- A robot's tool flange hangs on a force sensor alone. Between flange and housing is a gap of 1 mm that must keep out dust and splashes.
- On the flange side is a flat face, Ø75 outside, with a Ø67 boss in its middle.
- On the housing side is a flat end face, from Ø69.8 to Ø74.4 inside its chamfers.
- The two do not turn against each other; the sensor yields by far less than the gap.
- Any steady push is zeroed out, but may use no more than 40 N of the sensor's range. Changes of load must pass through the sensor, not through this part.
- 0 to 50 °C. One per robot, 3,000 a year.

Anything stiff across this gap would carry load past the sensor, so the seal is soft foam. Its cells must be closed: open ones would soak up splashes and let them through. A flat ring can be die cut from sheet, with no mould to pay for at 3,000 a year.

It is 1.5 mm thick and squeezed to 1 mm, a third of its height. That keeps it in touch with both faces when they are slightly uneven.

The inner diameter is 67 mm, so the flange's boss centres it during assembly. The outer one is 74.4 mm, 0.3 mm a side inside the housing's edge, so no foam stands out.

The housing presses on about 2.3 mm of its width, or 520 mm². To stay within 40 N, the foam may push back with 40 / 520 = 0.077 MPa at that squeeze. The grade has to be picked for this, and the push measured.

CAD program (build123d, mm):

```python
"""Tool seal."""

import math
from build123d import *

FOAM_T = 1.5


def broken(points):
    """A closed outline in which a corner (r, z, size) is chamfered."""
    out = []
    for before, point, after in zip([points[-1], *points], points, [*points[1:], points[0]]):
        ends = (before, after) if len(point) > 2 else ()
        out += [tuple(p + (q - p) * point[2] / math.dist(point[:2], end[:2]) for p, q in zip(point[:2], end)) for end in ends] or [point]
    return out


def half_section(points):
    """The face that is revolved about z."""
    return Face(Wire.make_polygon([(r, 0, z) for r, z in broken(points)]))


def turned(points):
    with BuildPart() as part:
        revolve(half_section(points), Axis.Z)
    return part.part


def ring(inner, outer, low, high):
    return turned([(inner, low), (outer, low), (outer, high), (inner, high)])


TOOL_R = 37.5
SENSOR_R = 34.5
TOOL_SEAL = (SENSOR_R - 1, TOOL_R - 0.3)  # radii of the foam ring in the gap; its steady push is zeroed out of the sensor

result = ring(*TOOL_SEAL, 0, FOAM_T)
```
